Along the mower's left flank we need a guard that takes knocks and keeps feet at least 50 mm away from the blades. The datum is the floor midway between the axles, with x to the left, y to the tail and z up.

The guard hangs under a chassis flange whose underside is at z = 54 and whose edge is at x = 226. The flange has 3.9 mm holes at (197, -73.2) and (205, 101.6), and bosses above them take 3.5 mm thread-forming screws. Above the flange the skirt's face stands at about x = 225. Its scoop, from y = -50 to 97 and from z = 70 up, must stay open.

Blade tips reach x = 200. The wheels, 88 mm in radius, have their centres at y = ±220, z = 88 and their outer faces at x = 213. Stay above z = 38 and inside x = 280.

Someone may step on it: 50 N down at x = 245, y = 10. It lives in sun, wet grass and stones. 60,000 a year.

Knocks matter more here than stiffness, so the guard is moulded in polypropylene, which bends and recovers. It must be a grade stabilised against ultraviolet light, because plain polypropylene turns brittle in the sun and would then crack at a knock. It is a rail 10 mm high with walls of about 2.8 mm, open below so that it draws straight off its core. Its outer edge at x = 256.5 lies 56 mm outside the blade tips.

Two trays reach inward to the screws. Each has a 3 mm floor against the flange and 2.4 mm side walls, and its open underside hides the screw head. The front tray takes 26 N at a lever of 48 mm, or 1.25 N m, which gives about 12 MPa; polypropylene carries that.

A thin fence rises outside the skirt. It stops at z = 63 below the scoop and climbs to about 75 near both ends, where no opening needs to stay clear. Both ends stay outside x = 215, clear of the wheels' outer faces.

CAD program (CadQuery, mm):

```python
"""Left side guard."""

import math
import cadquery as cq

GUARD_SCREWS = [(197, -73.2), (205, 101.6)]
WALL = 3
FOOT_Z = 54


def tan(degrees):
    return math.tan(math.radians(degrees))


def rect(width, length, radius=0, x=0, y=0):
    return [(x + i * width / 2, y + j * length / 2, radius) for i, j in ((1, -1), (1, 1), (-1, 1), (-1, -1))]


def inset(points, by):
    """The corners of an outline whose sides have moved inward."""
    at = [cq.Vector(p[0], p[1], 0) for p in points]
    hand = math.copysign(1, sum(a.cross(b).z for a, b in zip(at, at[1:] + at[:1])))
    out = []
    for k, p in enumerate(points):
        u, v = (at[k] - at[k - 1]).normalized(), (at[(k + 1) % len(at)] - at[k]).normalized()
        radius = p[2] if len(p) > 2 else 0
        corner = at[k] + cq.Vector(0, 0, hand).cross(u + v) * (by / (1 + u.dot(v)))
        out.append((corner.x, corner.y, radius and max(radius - math.copysign(1, hand * u.cross(v).z) * by, 0.8)))
    return out


def sketch(points, z=0, on="XY"):
    """A closed outline of lines and corner arcs, z above a plane."""
    at, corners = [cq.Vector(p[0], p[1], 0) for p in points], []
    for k, p in enumerate(points):
        radius = p[2] if len(p) > 2 else 0
        corner = [at[k]]
        if radius:
            u, v = (at[k - 1] - at[k]).normalized(), (at[(k + 1) % len(at)] - at[k]).normalized()
            half = u.getAngle(v) / 2
            reach = radius / math.tan(half)
            middle = (u + v).normalized() * (radius / math.sin(half) - radius)
            corner = [at[k] + u * reach, at[k] + middle, at[k] + v * reach]
        corners.append([(c.x, c.y) for c in corner])
    outline = cq.Workplane(on).workplane(offset=z).moveTo(*corners[0][0])
    for k, corner in enumerate(corners):
        if k:
            outline = outline.lineTo(*corner[0])
        if len(corner) > 1:
            outline = outline.threePointArc(corner[1], corner[2])
    return outline.close()


def ruled(sections):
    """A body through outlines at rising heights: (outline, z), ..."""
    return cq.Workplane(obj=cq.Solid.makeLoft([sketch(points, z).val() for points, z in sections], True))


def prism(points, z0, z1, draft=1.0):
    """The outline at z0, drawn up to z1 and narrowing on the way."""
    return ruled([(points, z0), (inset(points, (z1 - z0) * tan(draft)), z1)])


RAIL = [(215, -137, 4), (243, -131, 16), (256.5, -84, 50), (256.5, 106, 50), (245, 153, 8), (221, 153, 4), (227, 105, 50), (227, -80, 50)]
RAIL_H = 10
RAIL_FENCE = [(220.5, -124), (223.5, -124), (232.5, -79, 50), (232.5, 105, 50), (227, 150), (224, 150), (229.5, 105, 47), (229.5, -79, 47)]


def rail(wall):
    edge = inset(RAIL, wall)
    return ruled([(edge, FOOT_Z - RAIL_H - wall), (inset(edge, 0.15), FOOT_Z - 3 - wall / 2), (inset(edge, 1.8), FOOT_Z - wall)])


heights = [(-130, FOOT_Z - 1), (156, FOOT_Z - 1), (156, 75), (112, 75, 3), (104, 63, 3), (-72, 63, 3), (-82, 76, 3), (-114, 76, 5), (-130, 58)]
foot, trays = FOOT_Z - RAIL_H, [(x - 7, y - 2 * (y < 0)) for x, y in GUARD_SCREWS]  # each screw sits in a tray that is open below

guard = rail(0)
for x, y in trays:
    guard = guard.union(prism(rect(231 - x, 18, 3, (x + 231) / 2, y), foot, FOOT_Z, 1))

guard = guard.cut(rail(WALL - 0.2))
for x, y in trays:
    guard = guard.cut(prism(rect(223.6 - x, 13.2, 1, (x + 228.4) / 2, y), foot, FOOT_Z - WALL, 1))

fence = prism(RAIL_FENCE, FOOT_Z - 1, 80, 0.7).intersect(sketch(heights, 200, "YZ").extrude(60))
guard = guard.union(fence)

screw_holes = cq.Workplane("XY", origin=(0, 0, FOOT_Z)).pushPoints(GUARD_SCREWS).circle(3.9 / 2).extrude(-WALL)
result = guard.cut(screw_holes)
```
